Where a robot's forearm rolls on its elbow, a cable harness about 10 mm thick passes through the hollow drive, and this part keeps it off the drive's fast shaft, which turns at about 2,100 rpm around it. Take the reducer's output face as zero: ahead of it, the ring bolted to that face has a recess 36 mm across and 3 mm deep, then a 20 mm bore; behind it come the output's 24 mm bore to 18 mm, the fast shaft's 27 mm bore to 65 mm, a pulley's 25 mm bore to 69 mm, and a fixed plate at 79 mm. The part turns with the ring through ±180° while the harness twists inside, and the cable plugs are threaded through one by one, so the way should be as wide as it can be; 500 a year.

The narrowest place outside is the output's 24 mm bore. A tube of 23 mm clears it by 0.5 mm all round, the pulley by 1 mm and the fast shaft by 2 mm. With a 2.5 mm wall the bore is 18 mm, which leaves room for the plugs.

I turn it from acetal rod: it is slippery, so the twisting harness isn't chafed, and 500 a year of a plain round shape needs no mould.

A flange 35.8 mm across and 2.9 mm thick, +0/−0.1, lies in the ring's recess and is held between ring and output face, so the tube needs no fastener. It doesn't fill the recess's 3 mm depth: a 3 mm flange, turned 0.1 mm too thick, would hold the ring off the output face, and the ring's screws would slacken as the acetal creeps. With its 0.1 to 0.2 mm of play the tube can lean by 0.4 mm at the pulley and shift by 0.1 mm, which takes half of the 1 mm it has there. Behind the face it runs 78 mm, which is 9 mm past the pulley and 1 mm short of the fixed plate, so the harness never meets a fast edge. Both mouths of the bore have 1 mm chamfers, where the harness bends over them.

The part in CadQuery (millimetres):

```python
"""Guide tube, along z: the reducer's output face is at z = 2, and the ring lies above it."""

import cadquery as cq

LEAD = 0.5
GUIDE_LENGTH = 76

tube = (
    cq.Workplane("XY", origin=(0, 0, -GUIDE_LENGTH))
    .circle(11.5)
    .extrude(GUIDE_LENGTH + 2)
    .faces("<Z")
    .edges()
    .chamfer(LEAD)
)

# its flange is 2.9 thick, +0/-0.1, in a recess 3 deep, so that the ring seats on the output face
flange = (
    cq.Workplane("XY", origin=(0, 0, 2))
    .circle(17.9)
    .extrude(2.9)
    .faces("<Z")
    .edges()
    .chamfer(0.3)
    .faces(">Z")
    .edges()
    .chamfer(LEAD)
)

guide = (
    tube.union(flange)
    .faces(">Z")
    .workplane(origin=(0, 0, 4.9))
    .hole(2 * 9)
    .edges("%CIRCLE")
    .edges(cq.selectors.RadiusNthSelector(0))
    .chamfer(1)
)

result = guide
```
